An operator shuts and opens a tool changer with this lever, bare-handed and sometimes roughly: allow 150 N at the hand end. It swings 94°.

Heights are from the floor of its slot in the changer's rim; the slot is 13.4 mm high and 17 mm wide, and its back is 8.8 mm inboard of the pivot. The pivot pin is 5 mm, 54.5 mm from the changer's centre. Shut, the lever should lie along the rim, which has a 51 mm radius and a finger notch 80° round from the pivot.
- Link: 3 mm thick, mid-height 8.7 mm, on a 3 × 8 mm coiled pin 5.5 mm from the pivot, 2° off the line to the centre, away from the hand.
- Spring ball: 3.5 mm, at 45 mm radius and 39° round, reaching down to 2.4 mm; it must hold the lever shut. Its pocket is open to the rim, 8 mm wide at the ball, with the roof at 3.4 mm.
- Stop lug: 3.2 mm high, 4.5 to 8 mm inboard; its stop face is 2 mm past the pivot, away from the hand. It ends 4.5 mm from the pivot on the hand's side, and its corners by the pivot are rounded 1.7 mm.

Coolant and sanding dust are about. 500 a year.

This is a hand part in a wet, dusty place with small, hard-worked pin holes, so I choose 420 stainless, milled from flat bar and hardened. The pivot hole is ground afterwards.

The lever is 13 mm high, which leaves 0.2 mm above and below. Its arm is 4.4 mm thick and follows the 51 mm rim. The tip flares out over the finger notch, about 80 mm from the pivot. With 150 N there, the thin part of the arm sees 150 × 58 / 41.5 = 210 MPa, which the hardened steel stands easily. Sharp edges could cut a bare hand that pulls so hard, so the upper and lower edges of the arm and tip are rounded 0.5 mm, from the slot's mouth outward. The flare runs off the rim and into the tip without a kink, so that the rounding cutter can follow it in one pass.

A 3.3 mm slot in the hub takes the link, and its pin is held above and below. At the bottom, a 3 mm thick tongue reaches in under the spring ball, which drops into a 2.2 mm hole. The hub's underside is cut back to clear the stop lug, and the end of that cut is the face that meets the lug at 94°.

The model, in build123d:

```python
"""Lever, shut. The origin is on the pivot's axis at the lever's underside, 0.2 mm over the slot's floor, and X points away from the changer's centre.
Only CATCH_Z and LEVER_Z are heights over the changer's underside."""

from math import acos, asin, atan2, cos, degrees, dist, radians, sin
from build123d import *

PLAY = 0.04  # running fit, added to the pivot hole
UP = (Align.CENTER, Align.CENTER, Align.MIN)
PIN_D = 3
PIN_L = 8
CHANGER_D = 102
PIVOT_X = 54.5
PIVOT_D = 5
LOBE_R = 8
DETENT_R, DETENT_ANGLE = 45, 39
CATCH_Z = 13
CRANK, CRANK_ANGLE, LEVER_SWING, LEVER_HUB_R, LEVER_HUB_OFF = 5.5, 182, 94, 5.2, 3.3
FORK_W = 3.3
FORK_ANGLE, FORK_FLOOR = 215, 1.7  # the way that the lever's slot looks, and its floor from the pivot
DETENT_HOLE = 2.2
DETENT_W = 6
DETENT_ROUND = 3.2
DETENT_HEADING = 35
LEVER_Z, LEVER_H, LEVER_T, LEVER_GAP, FLARE_ANGLE, TIP_R, TIP_ANGLE = 4.5, 13, 4.4, 0.2, 60, 63, 86
TAIL_H = 3
TAIL_ARC = (280, 300)
TAIL_HUB_R = 4.3
TAIL_ROUND = 1.6
LUG_FROM = -2
HAND_ROUND = 0.5  # on the arm's and tip's upper and lower edges, for a bare hand
SLOT_MOUTH = 8.5  # half the width of the changer's slot, where the rounds begin


def polar(r, angle, about=(0, 0)):
    return (about[0] + r * cos(radians(angle)), about[1] + r * sin(radians(angle)))


RIM_R = CHANGER_D / 2
DETENT = polar(DETENT_R, DETENT_ANGLE)
HUB_CENTRE, CRANK_PIN, CRANK_PIN_Z = polar(LEVER_HUB_OFF, CRANK_ANGLE), polar(CRANK, CRANK_ANGLE), LEVER_H - 0.2 - PIN_L
LEVER_DETENT = (DETENT[0] - PIVOT_X, DETENT[1])
TAIL_CORNERS = [polar(LOBE_R, angle) for angle in TAIL_ARC]


def lever_outline(tailed):
    """About the pivot. The inner face lies on the body's rim, and the tip flares out over the finger notch."""
    on_rim = lambda r, angle: polar(r, angle, (-PIVOT_X, 0))
    tip, outer, nose = on_rim(TIP_R, TIP_ANGLE), RIM_R + LEVER_T, (LOBE_R - LEVER_HUB_R, 0)
    root = on_rim(RIM_R + LEVER_T / 2, FLARE_ANGLE)
    flare = 2 * degrees(atan2(tip[1] - root[1], tip[0] - root[0])) - FLARE_ANGLE - 90  # the heading at the tip, at the end of an arc that leaves the rim smoothly
    normal = lambda a, b, shrink: degrees(atan2(b[1] - a[1], b[0] - a[0]) - acos(shrink / dist(a, b)))  # of the tangent from one circle to the next
    back = normal(HUB_CENTRE, TAIL_CORNERS[0], LEVER_HUB_R) if tailed else normal(HUB_CENTRE, nose, 0)
    front = normal(TAIL_CORNERS[1], nose, -LEVER_HUB_R) if tailed else back
    with BuildSketch() as outline:
        with BuildLine():
            if tailed:
                Line(polar(LEVER_HUB_R, back, HUB_CENTRE), TAIL_CORNERS[0])
                RadiusArc(*TAIL_CORNERS, -LOBE_R)
            Line(TAIL_CORNERS[1] if tailed else polar(LEVER_HUB_R, back, HUB_CENTRE), polar(LEVER_HUB_R, front, nose))
            ThreePointArc(polar(LEVER_HUB_R, front, nose), polar(LEVER_HUB_R, 0, nose), polar(LEVER_HUB_R, 30, nose))
            TangentArc(on_rim(outer, 27), polar(LEVER_HUB_R, 30, nose), tangent=polar(1, 27 - 90))
            ThreePointArc(on_rim(outer, 27), on_rim(outer, 45), on_rim(outer, FLARE_ANGLE))
            TangentArc(on_rim(outer, FLARE_ANGLE), polar(LEVER_T / 2, flare - 90, tip), tangent=polar(1, FLARE_ANGLE + 90))
            ThreePointArc(*[polar(LEVER_T / 2, flare + turn, tip) for turn in (-90, 0, 90)])
            TangentArc(on_rim(RIM_R, FLARE_ANGLE), polar(LEVER_T / 2, flare + 90, tip), tangent=polar(1, FLARE_ANGLE + 90))
            ThreePointArc(on_rim(RIM_R, FLARE_ANGLE), on_rim(RIM_R, 35), on_rim(RIM_R, 9))
            RadiusArc(on_rim(RIM_R, 9), polar(LEVER_HUB_R, 130, HUB_CENTRE), 6)
            ThreePointArc(*[polar(LEVER_HUB_R, angle, HUB_CENTRE) for angle in (130, 200, back)])
        make_face()
        if tailed:
            with Locations(LEVER_DETENT):
                Circle(DETENT_W / 2)
                Rectangle(RIM_R + LEVER_T / 2 - DETENT_R, DETENT_W, rotation=DETENT_HEADING, align=(Align.MIN, Align.CENTER))
            fillet(outline.vertices().sort_by_distance(on_rim(RIM_R, DETENT_ANGLE))[:2], DETENT_ROUND)
    return outline.sketch


TAIL_ROOT_ANGLE = LEVER_SWING + 180 - degrees(asin((LUG_FROM + TAIL_ROUND) / (TAIL_HUB_R + TAIL_ROUND)))
TAIL_CENTRE = polar(TAIL_HUB_R + TAIL_ROUND, TAIL_ROOT_ANGLE)
TAIL_FACE = polar(TAIL_ROUND, LEVER_SWING - 90, TAIL_CENTRE)
TAIL_PATH = [(-TAIL_HUB_R, LOBE_R - 1), (-TAIL_HUB_R, 0), polar(TAIL_HUB_R, TAIL_ROOT_ANGLE), TAIL_FACE, polar(LOBE_R / 2, LEVER_SWING + 180, TAIL_FACE)]


def lug_room():
    with BuildSketch() as room:
        with BuildLine():
            Polyline(TAIL_PATH[3], TAIL_PATH[4], (-LOBE_R - 1, TAIL_PATH[4][1]), (-LOBE_R - 1, TAIL_PATH[0][1]), TAIL_PATH[0], TAIL_PATH[1])
            RadiusArc(TAIL_PATH[1], TAIL_PATH[2], -TAIL_HUB_R)
            RadiusArc(TAIL_PATH[2], TAIL_PATH[3], TAIL_ROUND)
        make_face()
    return room.sketch


def blank(arm):
    """The lever before it is slotted and drilled: the arm and tip, with their edges rounded, or else the hub."""
    with BuildPart() as half:
        extrude(lever_outline(True), TAIL_H, dir=(0, 0, 1))
        extrude(Plane.XY.offset(TAIL_H) * lever_outline(False), LEVER_H - TAIL_H, dir=(0, 0, 1))
        with Locations((0, SLOT_MOUTH, 0)):
            Box(2 * CHANGER_D, CHANGER_D, 3 * LEVER_H, align=(Align.CENTER, Align.MIN, Align.CENTER), mode=Mode.INTERSECT if arm else Mode.SUBTRACT)
        if arm:
            levels = half.edges().filter_by(lambda e: e.center().Y > SLOT_MOUTH + 0.1).group_by(Axis.Z)
            fillet(levels[0] + levels[-1], HAND_ROUND)  # underneath, the round runs on about the tongue
    return half.part


with BuildPart() as lever:
    add(blank(True))
    add(blank(False))
    extrude(lug_room(), TAIL_H + LEVER_GAP, dir=(0, 0, 1), mode=Mode.SUBTRACT)
    Hole((PIVOT_D + PLAY) / 2)
    with Locations(Location((*polar(FORK_FLOOR, FORK_ANGLE), CATCH_Z - LEVER_Z), FORK_ANGLE)):
        Box(LOBE_R, 2 * LOBE_R, FORK_W, align=(Align.MIN, Align.CENTER, Align.CENTER), mode=Mode.SUBTRACT)
    with Locations((*CRANK_PIN, CRANK_PIN_Z)):
        Cylinder(PIN_D / 2, LEVER_H, align=UP, mode=Mode.SUBTRACT)
    with Locations(LEVER_DETENT):
        Hole(DETENT_HOLE / 2)

result = lever.part
```
